Four rods hold a 125 mm air cylinder together and fasten it to the cast-iron ram housing of a seam welder. Measured from the housing's top face, M12 threads go 23 mm down. Above them come a bottom cap 36 mm high, a tube 355 mm long and a top cap whose corners are 26 mm thick, then a 2.5 mm washer and a 10.8 mm nut. The rods stand on a 110 mm square and pass through 12.5 mm holes in the caps; the tube between them is 135 mm across. At the 10 bar limit, air tries to lift the top cap with 11.5 kN, shared by all four; the pressure comes and goes as the head works. They are exposed to workshop damp and splashes. With 30 machines a year, 120 rods are needed.

Each rod carries 11.5 / 4 = 2.9 kN. In the M12 thread's 84.3 mm² that is 34 MPa, so C45 leaves plenty for tightening the joint and for repeated loading. The rods are turned from 12 mm bar, threaded and zinc-plated.

- The length is 454 mm. Of this, 20 mm screws into the housing, short of the bottom of its 23 mm thread, and gives the cast iron 1.7 diameters of engagement. The other 434 mm passes the stack and ends 3.7 mm above the nut, so all of the nut's thread is used.
- Both ends have 30 mm of thread. At the top it starts about 15 mm below the nut, so the nut can clamp before it runs out of thread. Both ends being alike, the rod can't be fitted the wrong way round.
- The shank stays at 12 mm and passes the tube with about 4 mm to spare.
- Ends have 1 mm chamfers to start the threads.

The part in build123d (millimetres):

```python
"""Tie rod, upright: z = 0 is its lower end, 20 mm below the housing's top face."""

from build123d import *

TIE_L = 454


def outline(points, plane=Plane.XY):
    """A closed sketch through (u, v) or (u, v, corner radius)."""
    with BuildSketch(plane) as sketch:
        Polygon(*[p[:2] for p in points], align=None)
        for u, v, radius in [p for p in points if len(p) == 3 and p[2]]:
            fillet(sketch.vertices().sort_by_distance((u, v, 0))[0], radius)
    return sketch.sketch


def section(*points):
    """Half the section of a round piece, through (diameter, z) or (diameter, z, corner radius)."""
    return outline([(d / 2, *rest) for d, *rest in points], Plane.XZ)


def shank(d, z0, z1, edge=1):
    """The section of a round bar with both ends chamfered."""
    return section((0, z0), (d - 2 * edge, z0), (d, z0 + edge), (d, z1 - edge), (d - 2 * edge, z1), (0, z1))


with BuildPart() as part:
    revolve(shank(12, 0, TIE_L), Axis.Z)

result = part.part
```
